Two identical code cameras sit in the middle of our robot, back to back on one vertical axis. One looks up at the rack, the other down through a window in the floor. Design what carries them.

Datum: that axis, and the top of the chassis pads. The upper camera's base must lie 70 mm above the pads. Each base is 44 by 90 mm, with the long side across the robot, and has fixing points at 14 and 39 mm from the axis, at all four corners: plain M4 holes on one diagonal and M4 threads on the other. Each camera is 55 mm deep and weighs 220 g. The space under the lower one must stay open.

There are four M5 threads in the pads, 32 mm apart along the robot and 138 across. The wheel motors end 71 mm to each side of the axis; their undersides there are 12 mm above the pads. We make 1,200 robots a year.

The cameras share a base plane and need nothing between them, so one sheet can carry both. I bend a hat from 2 mm DC01: a flat top, two legs and two feet. It weighs little, and 0.44 kg of cameras doesn't trouble it.

The top's upper face is 70 mm above the pads. The legs stand 104 mm apart inside, so the lower camera, 90 mm long, hangs between them with 7 mm at each end. Outside, they pass 17 mm clear of the motors.

The feet run out to 80 mm, under the motors' ends. They are only 2 mm high there, and button heads add less than 3.

Strip width is 56 mm, 6 more than the camera base needs on each side. The top has four 4.5 mm holes: each camera is screwed through two of them into the other's base, so both pairs clamp the same sheet.

The part in CadQuery (millimetres):

```python
"""Camera bridge. Its length lies along x, which here runs across the robot; z = 0 is the top of the pads."""

import cadquery as cq

CLEAR = {4: 4.5, 5: 5.5}
PAD_Z = 58
BRIDGE_Z, BRIDGE_SCREWS, CAMERA_SCREWS = 128, (32, 138), (14, 39)

thick, wide = 2, 56
line = [(-80, 1), (-53, 1), (-53, BRIDGE_Z - PAD_Z - 1), (53, BRIDGE_Z - PAD_Z - 1), (53, 1), (80, 1)]

t = thick / 2
end, leg, top = line[-1][0], line[3][0], line[3][1]
under = [(-end, 0), (-leg + t, 0), (-leg + t, top - t), (leg - t, top - t), (leg - t, 0), (end, 0)]
over = [(end, thick), (leg + t, thick), (leg + t, top + t), (-leg - t, top + t), (-leg - t, thick), (-end, thick)]

part = cq.Workplane("XZ").polyline(under + over).close().extrude(wide / 2, both=True)

# bends: inside corners, then outside corners
part = part.edges("|Y and (not (<Z or >Z or <X or >X))").fillet(1.5 * thick - t)
part = part.edges("|Y and (<Z or >Z) and (not (<X or >X))").fillet(1.5 * thick + t)

# screws through the feet, and camera screws through the top
part = (
    part.faces(">Z").workplane(origin=(0, 0, 0))
    .rarray(BRIDGE_SCREWS[1], BRIDGE_SCREWS[0], 2, 2)
    .hole(CLEAR[5])
    .faces(">Z").workplane(origin=(0, 0, 0))
    .rarray(2 * CAMERA_SCREWS[1], 2 * CAMERA_SCREWS[0], 2, 2)
    .hole(CLEAR[4])
)

result = part
```
